The pull handle of a rack power supply has a U-shaped core of steel strip, 1 mm thick and 6 mm wide, and needs something kinder to the fingers round it.

From the pivot axis, the core's legs run straight from about 7 mm outward, 34.6 mm apart between their middle lines. The bow's middle line is 15.8 mm out, and the corners bend at a 5 mm middle radius.

The front plate is 4.4 mm behind the axis, and two fingers need 14 mm between plate and grip. An inlet flange starts 20.3 mm to the left of the handle's middle. The pull is 80 N. The handle is beside a mains inlet, so the material must be flame retardant. Annual need: 20,000.

Eighty newtons on the edges of a 1 mm strip would cut into the fingers. I mould PC-ABS V0 over the core, which needs no fastening because the plastic wraps both corners of the U.

The section is 3.2 mm thick and 8 mm wide. That puts 1.1 mm of plastic on each face and about 1 mm over each edge, an even wall that fills well. The outside corners have a 6.6 mm radius and the inside ones 3.4 mm, concentric with the core's bends, so the wall stays even there too.

The grip starts 8.1 mm from the axis, on the straight part of the legs, where the mould can close on plain strip. It is 37.8 mm wide overall, so its side is 18.9 mm from the middle and passes the inlet. Between plate and bow 18.6 mm remain. The mould parts at half the width, with 1° of draft to both sides.

The part in CadQuery (millimetres):

```python
"""Handle grip."""

import cadquery as cq

DRAFT = 1
EAR_WIDTH = 6
BAIL = 1
GRIP, GRIP_WIDTH, GRIP_SPAN, GRIP_REACH, GRIP_START, GRIP_CORNER = 3.2, 8, 37.8, 17.4, 8.1, 6.6

leg_x, reach = (GRIP_SPAN - GRIP) / 2, GRIP_REACH - GRIP / 2


def bow(thickness, start):
    """Section of the bow, evenly about its middle line, with its legs open at start."""
    outer_x, inner_x = leg_x + thickness / 2, leg_x - thickness / 2
    outer_y, inner_y = reach + thickness / 2, reach - thickness / 2
    outer_r = GRIP_CORNER - GRIP / 2 + thickness / 2
    inner_r = outer_r - thickness
    return (
        cq.Workplane("XY")
        .moveTo(-outer_x, start)
        .vLineTo(outer_y - outer_r)
        .tangentArcPoint((outer_r, outer_r))
        .hLineTo(outer_x - outer_r)
        .tangentArcPoint((outer_r, -outer_r))
        .vLineTo(start)
        .hLineTo(inner_x)
        .vLineTo(inner_y - inner_r)
        .tangentArcPoint((-inner_r, inner_r))
        .hLineTo(-inner_x + inner_r)
        .tangentArcPoint((-inner_r, -inner_r))
        .vLineTo(start)
        .close()
    )


# The bail's slot runs out through the ends of the grip
bail = bow(BAIL, GRIP_START - BAIL).extrude(EAR_WIDTH / 2, both=True)

grip = (
    bow(GRIP, GRIP_START)
    .extrude(GRIP_WIDTH / 2, taper=DRAFT)
    .mirror("XY", union=True)
    .cut(bail)
)

result = grip
```
